- Covers the place where a 5 mm lead leaves a motor housing, presses its rubber seal down and holds the lead against a 50 N pull.
- Datum: the housing's flat face, z = 0, and the cap's rear edge, y = 0. The lead leaves toward +y with its axis at z = 6 mm.
- Seat: 20 mm wide, 17 mm long. Two M1.6 threads 16.5 mm apart, at y = 7 mm. On one of the two outlets that take this cap, the joint between two housing parts crosses the seat at y = 14.5 mm.
- A connector 5.6 mm across stands up to 2 mm out of the housing, around y = 4.5 mm. The other outlet has an open passage instead, 10.5 mm wide, from y = 1.9 to 10.9 mm.
- Seal: a gasket 13 mm wide and 1.2 mm thick, to be squeezed by about a fifth, and a rubber block round the lead that needs 3 mm of length.
- A brass ferrule, 7 mm outside and 3 mm long, is crimped on the lead.
- Height available: 20 mm. Oil splash, 100 °C.
- 24,000 a year.

The lead is laid in place first and the cap comes down over it. Its mouth is therefore an arch open below, which needs no slide in the mould. The rear edge is plain for the same reason: dimples there, even 0.1 mm deep, would lie across the mould's draw, and nothing needs them.

Inside, two ribs 1.1 mm thick stand 3.2 mm apart and trap the ferrule, so pull and push go into the cap and not into the cores. The front rib also backs the rubber block, which has its 3 mm between that rib and the front wall.

The ears rest on the housing. Between them the underside is recessed 0.95 mm, so the 1.2 mm gasket is squeezed by 0.25 mm however hard the small screws are drawn. With ears that are flat to the front, that would hold on a flat seat only. Where the housing's joint crosses the seat, a step of 0.2 mm up to the front part would tilt such a cap and leave under 0.1 mm of squeeze at the front rib. The ears' undersides are therefore relieved by 0.3 mm from y = 14 mm to the front. They rest on the rear part alone, and clear such a step by 0.1 mm.

The hood is 12.5 mm wide and 12 mm high with 1.5 mm side walls, and its upper rear edge is bevelled. The ears are 2.4 mm thick, and 2.1 mm over the relief. PBT with 30 % glass keeps them stiff at 100 °C and resists oil. Whether the ribs stand 50 N is to be tested.

The part in build123d (millimetres):

```python
"""Signal cap."""

import math
from build123d import *

CAP_W, CAP_H, CAP_R, CAP_BEVEL, CAP_WALL, CAP_FRONT_WALL = 12.5, 12, 2.8, 2.6, 1.5, 1.2
EAR_W, EAR_T, CAP_SCREW_PITCH = 20, 2.4, 16.5
EAR_RELIEF, EAR_RELIEF_FROM = 0.3, 14  # keeps the ears off the housing part in front of the joint, which may stand 0.2 higher
GASKET_W = 13
GASKET_T = 1.2
GASKET_SQUEEZE = 0.25
GRIP_L = 3
CAP_RIB = 1.1
LEAD_HEIGHT = 6
SIGNAL_CAP_L, SIGNAL_SCREW_Y, SIGNAL_D, SIGNAL_FERRULE_L = 16.5, 7, 5, 3
UP = (Align.CENTER, Align.CENTER, Align.MIN)
CAP_SCREW_X = (-CAP_SCREW_PITCH / 2, CAP_SCREW_PITCH / 2)


def figure(corners, plane=Plane.XY):
    """A closed outline through (x, y) or (x, y, corner radius)."""
    with BuildSketch(plane) as sketch:
        with BuildLine():
            Polyline([c[:2] for c in corners], close=True)
        make_face()
        for radius in sorted({c[2] for c in corners if len(c) > 2}):
            fillet([sketch.vertices().sort_by_distance((*c[:2], 0))[0] for c in corners if c[2:] == (radius,)], radius)
    return sketch.sketch


GASKET_ROOM = GASKET_T - GASKET_SQUEEZE
CAP_ROOM_W = CAP_W - 2 * CAP_WALL


def cap_bevel(inset=0):
    """What the bevel takes from a cap's upper rear edge."""
    reach = CAP_BEVEL + inset * math.sqrt(2)
    return figure([(0, CAP_H - reach), (reach + 1, CAP_H + 1), (0, CAP_H + 1)], Plane.YZ)


def cap_room(length):
    with BuildPart() as room:
        with BuildSketch():
            with Locations((0, (CAP_WALL + length - CAP_FRONT_WALL) / 2)):
                RectangleRounded(CAP_ROOM_W, length - CAP_WALL - CAP_FRONT_WALL, 0.5)
        extrude(amount=CAP_H - CAP_WALL, taper=1)
        extrude(cap_bevel(CAP_WALL), CAP_W, both=True, mode=Mode.SUBTRACT)
    return room.part


def lead_slot(r, start, end):
    """An arch for the lead, open below."""
    with BuildPart() as slot:
        with BuildSketch(Plane.XZ.offset(-end)):
            with BuildLine():
                Polyline((-r, LEAD_HEIGHT), (-r - 0.3, 0), (r + 0.3, 0), (r, LEAD_HEIGHT))
                ThreePointArc((r, LEAD_HEIGHT), (0, LEAD_HEIGHT + r), (-r, LEAD_HEIGHT))
            make_face()
        extrude(amount=end - start, dir=(0, -1, 0))
    return slot.part


def cap_mouth(length, lead_d):
    return lead_slot(lead_d / 2 + 0.3, length - 2 * CAP_FRONT_WALL, length)


def grip_from(length):
    return length - CAP_FRONT_WALL - GRIP_L


def jacket_end(length, ferrule_l):
    """The jacket ends with its ferrule, behind the rib that backs the seal."""
    return grip_from(length) - CAP_RIB - 0.1 - ferrule_l


length = SIGNAL_CAP_L
screw_y = SIGNAL_SCREW_Y
lead_d = SIGNAL_D
ferrule_l = SIGNAL_FERRULE_L

ribs = (jacket_end(length, ferrule_l) - 0.1 - CAP_RIB / 2, grip_from(length) - CAP_RIB / 2)
with BuildPart() as cap:
    with BuildSketch(Plane.XY.offset(EAR_T)):
        with Locations((0, length / 2)):
            RectangleRounded(CAP_W, length - 0.4, 1.5)
    extrude(amount=CAP_H - EAR_T, taper=1)
    fillet(cap.faces().sort_by(Axis.Z)[-1].edges(), 1.2)
    extrude(figure([(-CAP_W / 2 - 0.01, 0), (CAP_W / 2 + 0.01, 0), (CAP_W / 2 - 0.15, CAP_H + 0.01, CAP_R), (-CAP_W / 2 + 0.15, CAP_H + 0.01, CAP_R)], Plane.XZ), length, dir=(0, 1, 0), mode=Mode.INTERSECT)
    extrude(cap_bevel(), CAP_W, both=True, mode=Mode.SUBTRACT)
    with BuildSketch():
        with Locations((0, length / 2)):
            RectangleRounded(EAR_W, length, 1)
    extrude(amount=EAR_T, taper=1.5)
    add(cap_room(length), mode=Mode.SUBTRACT)
    with BuildSketch(Plane.XY.offset(CAP_H - CAP_WALL + 0.2).reverse()):
        with Locations(*[(0, -y) for y in ribs]):
            Rectangle(CAP_ROOM_W + 0.8, CAP_RIB)
    extrude(amount=CAP_H - CAP_WALL, taper=0.6)
    add(lead_slot(lead_d / 2 + 0.15, ribs[0] - CAP_RIB, ribs[1] + CAP_RIB), mode=Mode.SUBTRACT)
    add(cap_mouth(length, lead_d), mode=Mode.SUBTRACT)
    Box(GASKET_W + 0.6, 2 * length, GASKET_ROOM, align=UP, mode=Mode.SUBTRACT)
    with Locations(*[(x, screw_y) for x in CAP_SCREW_X]):
        Hole(1.8 / 2)
    with Locations((0, EAR_RELIEF_FROM)):
        Box(EAR_W + 1, length, EAR_RELIEF, align=(Align.CENTER, Align.MIN, Align.MIN), mode=Mode.SUBTRACT)

result = cap.part
```
